A small electric kart needs a cross member that carries both front wheels. One is needed a year.

Positions are from the floor under the middle of the rear axle: x right, y forward, z up.

- It joins two kingpin brackets. Their flat, upright backs face inward at x = ±230, centred at y = 716, z = 58.3.
- It passes under two side tubes of 19 mm. These cross it at x = ±159, y = 698 with their middles at z = 88, and run inward toward the front at 12.5°.
- Each wheel stands at x = ±308 and presses up with at most 300 N, when someone sits on one edge of the parked kart's seat.
- A floor lies at z = 78.5; the beam may rise 5 mm above it. It stays at least 40 mm above the ground.
- Dry halls and paving.

The brackets sit lower and further forward than the crossing with the side tubes, so a straight beam can't meet both. I bend one S235 tube instead of joining three pieces: a straight middle at y = 698, z = 70, and ends that turn about 18° forward and down. The bend radius is 50 mm, twice the tube's diameter.

At z = 70 a 25 mm tube overlaps the side tubes by 4 mm. A notch there gives each side tube a saddle to be welded into, and it is also the weakest section. The wheel's 300 N acts 149 mm further out: 45 N·m. The open, notched section of a 25 × 2 mm tube has a modulus of about 390 mm³, so it sees some 115 MPa against a yield of 235 MPa.

The ends are cut upright after bending, so that they lie flat on the bracket backs. Powder coat follows welding. Brackets and side tubes close the tube, and without a vent the heated air would blow out through the last weld, or through a pinhole in the coating oven. A 3 mm hole in its underside at x = 0, drilled before it is welded, lets the air out. The full tube has a modulus of about 770 mm³, so the same 45 N·m gives 58 MPa there; three times that at the hole's edge is 175 MPa, still below yield.

The model, in CadQuery:

```python
"""Front beam. The origin is the middle of the beam, at x = 0, y = 698, z = 70 in the kart; the axes point as in the kart."""

from math import sqrt
import cadquery as cq

SIDES = (-1, 1)
FRAME_Z = 88
TUBE_D = 19
NOTCH_PLAY = 0.2  # a hole saw is this much larger than the tube that lies in its notch
SIDE_X, SIDE_WIDEST_Y, SIDE_R = 226, 90, 2800
BEAM_D, BEAM_WALL, BEAM_Y, BEAM_Z, BEAM_KINK_X, BEAM_R = 25, 2, 698, 70, 165, 50
VENT_D = 3  # lets hot air out in welding and in the coating oven
WHEEL_D = 114
AXLE_Z = WHEEL_D / 2
KINGPIN_X, KINGPIN_Y = 252, 716
BARREL_Z = (-14, 16)
THRUST_T = 3.2
END_PLAY = 0.6
BRACKET_BACK = 22


def on_side(y, side):
    """The middle of a side tube at y, in the frame's plane."""
    return cq.Vector(side * (SIDE_X - SIDE_R + sqrt(SIDE_R**2 - (y - SIDE_WIDEST_Y) ** 2)), y, 0)


def side_way(y, side):
    return (on_side(y + 1, side) - on_side(y - 1, side)).normalized()


BRACKET_Z = (BARREL_Z[0] - THRUST_T, BARREL_Z[1] + THRUST_T + END_PLAY)
BEAM_END = cq.Vector(KINGPIN_X - BRACKET_BACK, KINGPIN_Y - BEAM_Y, AXLE_Z + sum(BRACKET_Z) / 2 - BEAM_Z)


def notch(at, along, d, length=40):
    """The seat for a tube of diameter d."""
    return cq.Workplane(cq.Plane(at, normal=along)).cylinder(length, (d + NOTCH_PLAY) / 2)


kinks = [cq.Vector(side * BEAM_KINK_X, 0, 0) for side in SIDES]
ends = [cq.Vector(side * BEAM_END.x, BEAM_END.y, BEAM_END.z) for side in SIDES]
stock = [end + (end - kink).normalized() * 6 for kink, end in zip(kinks, ends)]
path = cq.Wire.makePolygon([stock[0], *kinks, stock[1]]).fillet(BEAM_R)

beam = (
    cq.Workplane(cq.Plane(stock[0], normal=kinks[0] - stock[0]))
    .circle(BEAM_D / 2)
    .circle(BEAM_D / 2 - BEAM_WALL)
    .sweep(path)
    .intersect(cq.Workplane().box(2 * BEAM_END.x, 4 * BEAM_D, 4 * BEAM_D))
)

for side in SIDES:
    seat = on_side(BEAM_Y, side) + cq.Vector(0, -BEAM_Y, FRAME_Z - BEAM_Z)
    beam = beam.cut(notch(seat, side_way(BEAM_Y, side), TUBE_D, 34))

# through the lower wall only
vent = cq.Workplane(origin=(0, 0, -BEAM_D / 2)).cylinder(4 * BEAM_WALL, VENT_D / 2)

result = beam.cut(vent)
```
